Design the floor panel of a small wooden keepsake box.

- The opening between the four walls is 179 x 132 mm.
- A groove runs round all four walls, 5 mm deep and 3.4 mm high, with its lower face 5 mm above the table. Its corners are square.
- The walls are glued together round the panel, which cannot be fitted later.
- Contents of 2 kg, about 20 N, may stand in the middle.
- Room humidity runs from 30 to 65% through the year. The panel must never push the glued corners apart, nor drop out of a groove.
- A soft lining is glued on top; the underside is seen only when the box is lifted.
- 2,000 are needed a year.

Seasonal movement decides the material. A solid cedar board 141 mm wide can move about 0.2% for each 1% of moisture, so a 6% swing makes 1.7 mm. Plywood hardly moves, and it comes in a stock 3 mm that enters the 3.4 mm groove freely.

The panel is 188 x 141 mm, while the grooves span 189 x 142 mm. It floats with 0.5 mm of room at each edge. Pushed fully to one side, it still sits 4 mm deep in the opposite groove.

With 20 N in the middle, carried only across the 132 mm span, the bending stress is 20 x 132 / 4 / 282 mm³ = 2.3 MPa, which is low for plywood.

A panel saw cuts it as a plain rectangle. The square corners suit the grooves, so it needs no further shaping.

The part in CadQuery (millimetres):

```python
"""Bottom. Its underside is at z = 0, which is 5 mm above the table."""

import cadquery as cq

LENGTH = 205
WIDTH = 158
WALL_T = 13
GROOVE_DEPTH = 5
BOTTOM_T = 3
ROOM = 0.5  # round the bottom and the lining
INSIDE_L, INSIDE_W = LENGTH - 2 * WALL_T, WIDTH - 2 * WALL_T
LINING_L, LINING_W = INSIDE_L - 2 * ROOM, INSIDE_W - 2 * ROOM
BOTTOM_L, BOTTOM_W = LINING_L + 2 * GROOVE_DEPTH, LINING_W + 2 * GROOVE_DEPTH

# floats in the groove
bottom = cq.Workplane("XY").box(
    BOTTOM_L, BOTTOM_W, BOTTOM_T, centered=(True, True, False)
)

result = bottom
```
